We need 1,500 covers a year for the front half of a robot's round base, 250 mm in radius, from 30 to 300 mm above the floor, wiped daily. From the base centre on the floor, front −y: it meets the rear cover at y 0, whose tongues reach forward to y −2.7; it is held at a plate's underside (z 86) by M4 at (±62,−226) and (±160,−169), and slides on from the front past a 76 mm lidar hanging at (0,−175), z 213–260, which needs 220 degrees of view. Behind the lidar, walls sweeping back 30 degrees from (0,−159) meet M4 nuts 188 and 260 mm out at z 229, a 19 mm switch 127 mm out (right), a paddle slit 46 x 9 (right, z 234) and a port 52 x 22 (left), both 224 mm out; five ovals 54 x 28 x 1.5 sit at z 272, 39 degrees apart, a depth camera at (0,−229.5), z 285, looks 35 degrees down through the middle one, a 4 mm pinhole sits below it at z 152, and three 9 mm camera eyes (x −28, 3, 28) look 45 degrees up through (−241.5,185.5) in y and z.

The cover needs recesses, lugs and a deep slot in one piece, so it is injection moulded in ABS with 3 mm walls, pulled forward.

The lidar slot runs from z 207 to 251 at its mouth and narrows rearward by 0.6 degrees on floor and ceiling, so the tool draws. Its ceiling and back wall have a passage for the lidar that widens rearward by 3 degrees a side; the shell slides on through it, and the mould's halves shut there.

Four lugs, 18 mm wide, reach under the plate. Their screw slots are open to the rear, so the mould's core forms them without a slide.

The paddle slit and the port are cut straight along the pull. The eyes, the switch hole and the slot's screw holes stand aslant to it, so they are drilled in a jig. The outermost ovals face almost sideways and need a slide each. Rebates at the side edges take the rear cover's tongues, with a 20 degree bevel that leads in a cover slightly too wide.

The part in CadQuery (millimetres):

```python
"""Front shell."""

import math
import cadquery as cq

SIDES = (1, -1)


def both(points):
    """The points and their mirror images in x."""
    return [(side * x, *rest) for side in SIDES for x, *rest in points]


SEAM = 0.6
LAP, LAP_PLAY, LAP_BEVEL = 3, 0.2, 20  # the rear shell's tongues lie in rebates of the front shell; their bevels lead in a shell that is 2 mm too wide
WALL = 3
LEAST_DRAFT = 0.6
ROOT_R = WALL / 2  # inside corners between moulded walls
LEAST_SHUT = 3  # lean of an edge along which a mould's halves shut on each other
BASE_R = 250
SKIRT_Z = 30
WAIST_Z = 301
SLOT_Z0, SLOT_Z1 = 207, 251
VEE_Y, VEE_ANGLE = -159, 30  # apex and sweep of the lidar slot's back wall, which leaves 245 degrees of view
OVAL_W, OVAL_H, OVAL_T, OVAL_Z, OVAL_STEP, OVAL_LEDGE = 54, 28, 1.5, 272, 39, 3
SCOOP_Z, SCOOP_SLOPE, SCOOP_FLAT, SCOOP_R = 177, 45, 70, 60
EYE_D, EYE_XS, EYE_UP = 9, (-28, 3, 28), 12  # the upward camera's three holes, up the slope of the scoop
PINHOLE_D, PINHOLE_Z = 4, 152
SWITCH_ALONG = 127
SWITCH_D = 19
VEE_SCREWS = (188, 260)
PORT = (52, 22)
RELEASE_Z, RELEASE_SLIT = 234, (46, 9)  # the brake release's paddle stands out of the slot's right wall, between its two screws
CLEAR = {3: 3.4, 4: 4.5, 5: 5.5, 6: 6.6, 10: 10.5}  # clearance holes
PLATE_R = 243
PLATE_Z = 86
LUGS = both([(62, 226), (160, 169)])
LUG_W = 18
LIDAR_Y = -175
LIDAR_D = 76
LIDAR_H = 47
LIDAR_GAP = 1.5
LIDAR_WAY_R = LIDAR_D / 2 + LIDAR_GAP


def sin(degrees):
    return math.sin(math.radians(degrees))


def cos(degrees):
    return math.cos(math.radians(degrees))


def tan(degrees):
    return math.tan(math.radians(degrees))


def vee(side, along=0, z=(SLOT_Z0 + SLOT_Z1) / 2):
    """The back wall of the lidar slot on that side, so far along from its apex; z points outward."""
    return cq.Plane(
        origin=(along * cos(VEE_ANGLE), VEE_Y + along * side * sin(VEE_ANGLE), z),
        xDir=(cos(VEE_ANGLE), side * sin(VEE_ANGLE), 0),
        normal=(side * sin(VEE_ANGLE), -cos(VEE_ANGLE), 0),
    )


SCOOP = cq.Plane(
    origin=(0, EYE_UP * cos(SCOOP_SLOPE) - BASE_R, SCOOP_Z + EYE_UP * sin(SCOOP_SLOPE)),
    xDir=(1, 0, 0),
    normal=(0, -sin(SCOOP_SLOPE), cos(SCOOP_SLOPE)),
)
PORT_SEAT = vee(1, sum(VEE_SCREWS) / 2)
RELEASE_SEAT = vee(-1, -sum(VEE_SCREWS) / 2, RELEASE_Z)


def base_hollows(wall):
    """The lidar slot and the scoop."""
    reach = BASE_R + 20
    closing = [(y, (y + BASE_R) * tan(LEAST_DRAFT) - wall) for y in (-reach, 10)]
    apex = VEE_Y + wall / cos(VEE_ANGLE)
    x, back = reach - 1, apex + (reach - 1) * tan(VEE_ANGLE)
    outline = (
        cq.Workplane("XY")
        .polyline([(0, apex), (x, back), (x, -reach - 1), (-x, -reach - 1), (-x, back)])
        .close()
        .extrude(WAIST_Z)
    )
    slot = (
        cq.Workplane("YZ", origin=(-reach, 0, 0))
        .polyline([(y, SLOT_Z0 + c) for y, c in closing] + [(y, SLOT_Z1 - c) for y, c in closing[::-1]])
        .close()
        .extrude(2 * reach)
        .intersect(outline)
    )
    # the back wall's edges with floor and ceiling
    slot = slot.edges().filter(lambda e: 1 < abs(e.Center().x) < reach - 2).fillet(ROOT_R + wall)

    below = cq.Workplane("XY").rect(4 * BASE_R, 4 * BASE_R).extrude(SLOT_Z0 + 10)
    scoop = (
        cq.Workplane(cq.Plane(origin=SCOOP.origin, xDir=(-1, 0, 0), normal=SCOOP.yDir))
        .workplane(offset=-20)
        .center(0, SCOOP_R)
        .slot2D(SCOOP_FLAT + 2 * (SCOOP_R + wall), 2 * (SCOOP_R + wall))
        .extrude(70)
        .intersect(below)
    )
    return slot, scoop


def base_body(wall=0):
    """The drum of the base with the lidar slot and the scoop."""
    slot, scoop = base_hollows(wall)
    return (
        cq.Workplane("XY", origin=(0, 0, SKIRT_Z - wall))
        .circle(BASE_R - wall)
        .extrude(WAIST_Z - SEAM - SKIRT_Z + 2 * wall)
        .cut(slot)
        .cut(scoop)
    )


def base_room():
    """The room inside the base, rounded where slot and scoop meet the drum and each other."""
    room = base_body(WALL)
    drum = max(room.faces().vals(), key=lambda face: face.Area())
    mouth = [edge for wire in drum.innerWires() for edge in wire.Edges()]
    floor_z = SLOT_Z0 - WALL
    scoop_top = room.edges(cq.selectors.BoxSelector((-100, -245, floor_z - 1), (100, -200, floor_z + 2))).vals()
    return room.newObject(mouth + scoop_top).fillet(ROOT_R)


def lug(x, y, top):
    """A drafted and slotted lug of the front shell that reaches under a plate."""
    edge = math.sqrt(PLATE_R ** 2 - (abs(x) - LUG_W / 2) ** 2)
    sections = []
    for along in (y - 7, BASE_R):
        high = top + (along - edge) * tan(LEAST_DRAFT)
        low = top - WALL - (along - y - 3) * tan(LEAST_DRAFT)
        half = LUG_W / 2 + (along - edge) * tan(2)
        corners = [(x - half, low), (x + half, low), (x + half, high), (x - half, high)]
        sections.append(cq.Wire.makePolygon([cq.Vector(px, -along, pz) for px, pz in corners], close=True))
    lead_in = (
        cq.Workplane("XY")
        .box(LUG_W, 2, 2)
        .rotate((0, 0, 0), (1, 0, 0), 45)
        .translate((x, 7 - y, top))
    )
    w = CLEAR[4] / 2
    slot = (
        cq.Workplane("XY", origin=(x, -y, top - 2 * WALL))
        .polyline([(w + 0.2, 9), (w, -3), (-w, -3), (-w - 0.2, 9)])
        .close()
        .extrude(4 * WALL)
        .edges("|Z and <Y")
        .fillet(2)
    )
    return (
        cq.Workplane(obj=cq.Solid.makeLoft(sections, True))
        .cut(lead_in)
        .cut(slot)
        .intersect(cq.Workplane("XY").circle(BASE_R - WALL + 1).extrude(WAIST_Z))
    )


def lidar_way():
    """What the front shell leaves free to slide on past the lidar."""
    r, nose = LIDAR_WAY_R, LIDAR_D / 2
    mouth = nose + 3 * r * tan(LEAST_SHUT)
    return (
        cq.Workplane("XY", origin=(0, 0, SLOT_Z0 + 4))
        .polyline([(nose, LIDAR_Y - r), (mouth, LIDAR_Y + 2 * r), (-mouth, LIDAR_Y + 2 * r), (-nose, LIDAR_Y - r)])
        .close()
        .extrude(LIDAR_H)
        .edges("|Z and <Y")
        .fillet(r)
    )


def lap_flank(rear, play):
    """Rear and front end of the bevel on a tongue or in a rebate, which lies so far outside the lap's middle."""
    return [(BASE_R - WALL / 2 + play + (y + LAP / 2) * tan(LAP_BEVEL), y) for y in (rear, rear - LAP)]


def rebates():
    """What the front shell leaves free for the rear shell's tongues."""
    flank = lap_flank(-SEAM / 2, LAP_PLAY / 2)
    return cq.Workplane("XY").polyline(flank + [(-x, y) for x, y in flank[::-1]]).close().extrude(WAIST_Z)


def oval_plug(grow, bevel=0):
    """An oval on the front of the base, from the floor of its recess outward."""
    return (
        cq.Workplane("XZ", origin=(0, 2 * OVAL_T - BASE_R, OVAL_Z))
        .slot2D(OVAL_W + 2 * grow, OVAL_H + 2 * grow)
        .extrude(2 * OVAL_T + 0.5, taper=-bevel)
        .cut(cq.Workplane("XY").circle(BASE_R - OVAL_T).extrude(WAIST_Z))
    )


def wall_opening(seat, size):
    """A rounded opening through the slot's back wall, drawn along y."""
    face = cq.Face.makeFromWires(cq.Workplane(seat).rect(*size).val())
    face = face.fillet2D(3, face.Vertices()).translate(cq.Vector(0, -2 * WALL, 0))
    return cq.Workplane(obj=cq.Solid.extrudeLinear(face, cq.Vector(0, 4 * WALL, 0)))


FRONT_DRILLED = ([(SCOOP, (x, 0), EYE_D) for x in EYE_XS] + [(vee(-1), (-SWITCH_ALONG, 0), SWITCH_D + 0.5)]
                 + [(vee(side), (side * s, 0), CLEAR[4]) for side in SIDES for s in VEE_SCREWS])

front = cq.Workplane("XZ", origin=(0, -SEAM / 2, 0)).rect(4 * BASE_R, 4 * WAIST_Z).extrude(BASE_R + 20)
part = base_body().cut(base_room()).intersect(front).cut(lidar_way())

plug = oval_plug(0.15, OVAL_STEP + 2)
for k in range(-2, 3):
    part = part.cut(plug.rotate((0, 0, 0), (0, 0, 1), k * OVAL_STEP))

front_holes = (
    cq.Workplane("XZ", origin=(0, 2 * WALL - BASE_R, OVAL_Z))
    .slot2D(OVAL_W - 2 * OVAL_LEDGE, OVAL_H - 2 * OVAL_LEDGE)
    .extrude(4 * WALL)
)
pinhole = cq.Workplane("XZ", origin=(0, 2 * WALL - BASE_R, PINHOLE_Z)).circle(PINHOLE_D / 2).extrude(4 * WALL)
part = part.cut(front_holes).cut(pinhole)

for seat, size in ((PORT_SEAT, PORT), (RELEASE_SEAT, RELEASE_SLIT)):
    part = part.cut(wall_opening(seat, size))

part = part.cut(rebates())

for x, y in LUGS:
    part = part.union(lug(x, y, PLATE_Z))

for plane, place, d in FRONT_DRILLED:
    part = part.cut(
        cq.Workplane(plane)
        .workplane(offset=-(WALL + 2))
        .center(*place)
        .circle(d / 2)
        .extrude(2 * WALL + 4)
    )

result = part
```
